Behind the front cover of an indoor robot, a depth camera and an ultrasonic sensor must look straight ahead through their openings, and this part holds both. Measured from the level steel seat below and from the upright plane against which the camera's back rests, the camera (80 × 25 × 20 mm, 60 g) has two M3 threads 40 mm apart at 101 mm height, and the sensor, an M18 barrel with a nut on each side, has its axis on the centre line at 47 mm; the seat offers two M4 threads 44 mm apart, 9 mm behind that plane, and a wall stands 33 mm behind it. Door sills jolt the camera with about 3 N, and 300 are needed a year.

One bend gives both the faces that I need, a level foot and an upright, so this is an angle of 1.5 mm steel sheet, laser cut, bent and zinc plated. No tool has to be paid for at 300 a year.

The upright is 60 mm wide and 113 high, which leaves 10 mm of metal above the camera's holes. As a cantilever it gives about 10 N/mm at the camera, so a 3 N jolt moves it by 0.3 mm, too little to matter to the picture. A flange on the sides would stiffen it but add two bends.

The foot runs 22 mm back, 11 mm short of the wall. Its holes are 4.5 mm for M4, the camera's 3.4 mm for M3. The sensor's hole is 18.5 mm, and its own two nuts clamp it to the sheet.

The part in FreeCAD (millimetres):

```python
"""Camera stand."""

import FreeCAD as App
import Part
from FreeCAD import Vector

SIDES = (-1, 1)
PLATE = 3  # frame plates
SHEET = 1.5  # brackets, bent at an inside radius of one thickness
CLEAR = {3: 3.4, 3.5: 3.9, 4: 4.5, 6: 6.6}
BASE_Z = 70  # underside of the base plate, the height of a caster
BASE_TOP = BASE_Z + PLATE
STOP_AT = (0, 123)
PANEL_PLAY = 0.5
EYE_Z = 177
FASCIA_Z = STOP_AT[1]
SONAR_D = 18
CAMERA_Y = 212
CAMERA_SCREW_X = 20
STAND_W = 60
STAND_Z, STAND_FOOT = BASE_TOP + PLATE, 22  # level of the seat above the floor, and length of the foot
HATCH_SCREWS = [(side * 22, CAMERA_Y - 9) for side in SIDES]


def folded(path, width, thickness=SHEET, radius=None):
    """Strip bent along a path on the YZ plane; the metal lies to the left of the path."""
    radius = radius or thickness
    normal = Vector(1, 0, 0)
    points = [Vector(0, y, z) for y, z in path]
    runs = [(b - a).normalize() for a, b in zip(points, points[1:])]
    lefts = [normal.cross(run) * thickness for run in runs]
    shifts = [lefts[0], *(a + b for a, b in zip(lefts, lefts[1:])), lefts[-1]]
    others = [p + s for p, s in zip(points, shifts)]
    section = Part.Face(Part.makePolygon(points + others[::-1] + points[:1]))
    strip = section.translated(normal * (-width / 2)).extrude(normal * width)
    for k in range(1, len(points) - 1):
        inner, outer = (others[k], points[k]) if runs[k - 1].cross(runs[k]).x > 0 else (points[k], others[k])
        for corner, r in ((outer, radius + thickness), (inner, radius)):
            bend = [e for e in strip.Edges if e.CenterOfMass.distanceToPoint(corner) < 1e-4]
            strip = strip.makeFillet(r, bend)
    return strip


def bores(places, d, z=0, depth=20):
    """Upright holes through a plate that lies at z."""
    return [Part.makeCylinder(d / 2, depth, Vector(x, y, z - depth / 2)) for x, y in places]


eye = EYE_Z - STAND_Z
stand = folded([(-STAND_FOOT, 0), (0, 0), (0, eye + 12)], STAND_W)
holes = bores([(x, y - CAMERA_Y) for x, y in HATCH_SCREWS], CLEAR[4])
back = Vector(0, -1, 0)
for side in SIDES:
    holes.append(Part.makeCylinder(CLEAR[3] / 2, SHEET, Vector(side * CAMERA_SCREW_X, 0, eye), back))
holes.append(Part.makeCylinder((SONAR_D + PANEL_PLAY) / 2, SHEET, Vector(0, 0, FASCIA_Z - STAND_Z), back))
for hole in holes:
    stand = stand.cut(hole)

result = stand
Part.show(result)
```
